Where two links of a welding robot arm turn against each other, a gap must be closed to dust, splashes and fingers. Please design the cover.

Datum: the turning flange's face, z = 0, with z toward the housing. The flange is Ø151, its edge broken by 0.3 mm; holes in its face reach out to 71.3 mm radius. A smooth plastic ring, Ø148, fills the gap from z = 0.6 to 5.5. The housing has a Ø148 neck from z = 5.5 to 7.5, then steps up to Ø151. On one side a Ø149 port leaves it squarely; the port's underside lies at z = 11.5 and runs into the housing with a 10 mm blend.

The cover stays with the housing and seals against the flange, which turns up to 360° each way at 120°/s. Grease is allowed. It waits on the Ø151 housing while a spanner works in the gap, then moves into place. It may stand 1.5 mm proud. Expect welding dust and splashed water. We need 3,000 a year.

The cover has to pass over Ø151 and then grip Ø148, so it is an endless moulded band of NBR, which also stands grease. Its bore is Ø147, 1 mm under the seat. Waiting on the housing it is stretched by 151 / 147, or 2.7%, and in place by 0.7%. Under the port only 4 mm of housing is free, and the band with its lip is 7.9 mm high. There it waits folded outward on the blend, which measures 9.3 mm from step to port, and its edge is stretched by about 4%, which NBR bears easily. Pull its far side further up the housing, so that it stays against the port and clear of the gap.

The body is 6.3 mm high and 2.2 mm thick. It ends flush with the neck's upper step and bears on neck and plastic ring together, so it cannot sag into the gap. Once stretched it stands about 0.7 mm proud of the housing.

Only a thin lip touches the turning flange. It is 1.6 mm high, 1 mm wide at its tip, and leans inward by 0.8 mm so that it bends instead of being crushed. Drawn free, it reaches 0.4 mm past the flange's face; that is its pressing. It runs outside the holes. At 75 mm radius the rubbing speed is only 0.16 m/s.

The model, in CadQuery:

```python
"""Large seam band."""

import cadquery as cq

BAND_WALL = 1.5
NECK = 2
LIP = 1
LIP_HEIGHT = 1.6
LIP_LEAN = 0.8
LIP_PRESS = 0.4
BAND_STRETCH = 1  # the band's bore is so much under its seat

D = 151
RIM = 4
GAP = 5.5  # room for the spanner at the seam
START_Z = RIM + GAP
BAND_Z = RIM - LIP_PRESS


def seam_band_profile():
    """From the tip of the lip, up the outside and down the bore."""
    r, bore_r, top = D / 2 + 0.2, D / 2 - BAND_WALL - BAND_STRETCH / 2, START_Z + NECK - BAND_Z
    return [(r - LIP_LEAN, 0), (r, LIP_HEIGHT), (r, top), (bore_r, top), (bore_r, LIP_HEIGHT), (r - LIP - 0.2, LIP_HEIGHT), (r - LIP_LEAN - LIP, 0)]


def make_seam_band():
    """Grips the housing's neck; its lip, drawn free, presses on the rim of the flange.
    z = 0 is the lip's free tip, 0.4 mm below the flange's face, which is the brief's datum."""
    return cq.Workplane("XZ").polyline(seam_band_profile()).close().revolve(360, (0, 0, 0), (0, 1, 0))


result = make_seam_band()
```
